- Front of a sealed, tilting indicator, 2,000 a year. Datum: centre of its face, y up.
- Behind it: a flat ring, 184 x 157 mm, with M4 studs at (±74, ±73) for 7 mm hexagon dome nuts.
- Gasket on the ring: 170 x 110 mm outside, 4 mm thick, to be held at 2.8 mm.
- In front: a bonded pane, 170 x 110 mm.
- Display: 108 x 35 mm visible at (0, 20).
- Key plungers, 3.5 mm, at (-56, -11), (13, -11), (45, -11), (-56, -36), (-31, -36).
- Circuit board on five press-in standoffs, 4.2 mm holes, at (±69, 39), (±69, -23), (-9, -23).
- Support arms pass at x = ±97.
- IP65; water must run off.

The gasket's squeeze should not depend on whoever tightens the nuts. So the cover has four corner recesses, 3.2 mm deep, that land metal to metal on the ring. The pane's seat is sunk 0.4 mm, and the difference, 2.8 mm, is the gasket's space.

The recesses have sloping sides and run out through the top and bottom edges, so they drain and a socket fits over the nuts.

Shapes like these can't be folded, so I draw the cover from 1.2 mm 304 in a die, then pierce it. At 190 x 165 mm it clears the arms by 2 mm a side, and its 18 mm skirt laps 13.6 mm over the housing to shed water.

The display opening is 112 x 39 mm, 2 mm larger all round than the visible area. The key holes are 12 mm. The pane covers the display opening and the standoffs; the keypad on it covers the key holes.

The part in CadQuery (millimetres):

```python
"""Cover."""

from math import copysign, radians, tan
import cadquery as cq

THIN = 1.2
COVER_W, COVER_H, COVER_D, COVER_R, COVER_EDGE = 190, 165, 18, 6, 3.6
RECESS_X, RECESS_Y, RECESS_R, RECESS_DEEP, RECESS_SLOPE = 74, 73, 7.5, 3.2, 38
KEYPAD_W = 170
KEYPAD_H = 110
KEYPAD_R = 2
SEAT_DEEP = 0.4
WINDOW_W = 108
WINDOW_H = 35
WINDOW_Y = 20
OPENING = (WINDOW_W + 4, WINDOW_H + 4)
KEYS = [(-56, -11), (13, -11), (45, -11), (-56, -36), (-31, -36)]  # power, zero, tare, up, enter
KEY_HOLE = 12
STUD_HOLE = 4.8
STANDOFF_D = 4.2
STANDOFFS = [(-69, 39), (69, 39), (-69, -23), (69, -23), (-9, -23)]


def corners(x, y):
    return [(-x, -y), (x, -y), (-x, y), (x, y)]


def rounded(w, h, r):
    """A sketch of a rectangle with round corners."""
    return cq.Sketch().rect(w, h).vertices().fillet(r)


COVER_HOLES = [(STUD_HOLE, corners(RECESS_X, RECESS_Y)), (KEY_HOLE, KEYS), (STANDOFF_D, STANDOFFS)]


def cover_form(inset):
    """The cover as a solid, down to its outside (inset 0) or its inside (inset THIN)."""
    form = (
        cq.Workplane("XY", origin=(0, 0, -inset))
        .placeSketch(rounded(COVER_W - 2 * inset, COVER_H - 2 * inset, COVER_R - inset))
        .extrude(inset - COVER_D)
    )

    recess_r = RECESS_R + inset * tan(radians(RECESS_SLOPE / 2))
    recesses = (
        cq.Workplane("XY", origin=(0, 0, -inset - RECESS_DEEP))
        .pushPoints([(x, y + copysign(RECESS_R, y)) for x, y in corners(RECESS_X, RECESS_Y)])
        .slot2D(2 * RECESS_R + 2 * recess_r, 2 * recess_r, 90)
        .extrude(RECESS_DEEP + 1, taper=RECESS_SLOPE - 90)
    )
    form = form.cut(recesses)

    for z, radius in ((-inset, COVER_EDGE + 0.6 - inset), (-inset - RECESS_DEEP, 2 + inset)):
        form = (
            form.edges()
            .filter(
                lambda e: abs(e.Center().z - z) < 0.01
                and abs(e.Center().x) < COVER_W / 2 - COVER_R
                and abs(e.Center().y) < COVER_H / 2 - 2
            )
            .fillet(radius)
        )
    form = form.faces(">Z").edges("<X").fillet(COVER_EDGE - inset)

    margin = 1 + inset * tan(radians(15))
    seat = (
        cq.Workplane("XY", origin=(0, 0, -inset - SEAT_DEEP))
        .placeSketch(rounded(KEYPAD_W + 2 * margin, KEYPAD_H + 2 * margin, KEYPAD_R + margin))
        .extrude(2, taper=-60)
    )
    return form.cut(seat)


cover = cover_form(0).cut(cover_form(THIN))
for d, places in COVER_HOLES:
    cover = cover.cut(cq.Workplane("XY").pushPoints(places).circle(d / 2).extrude(-COVER_D))
cover = cover.cut(
    cq.Workplane("XY", origin=(0, WINDOW_Y, 0)).placeSketch(rounded(*OPENING, 2)).extrude(-COVER_D)
)

result = cover
```
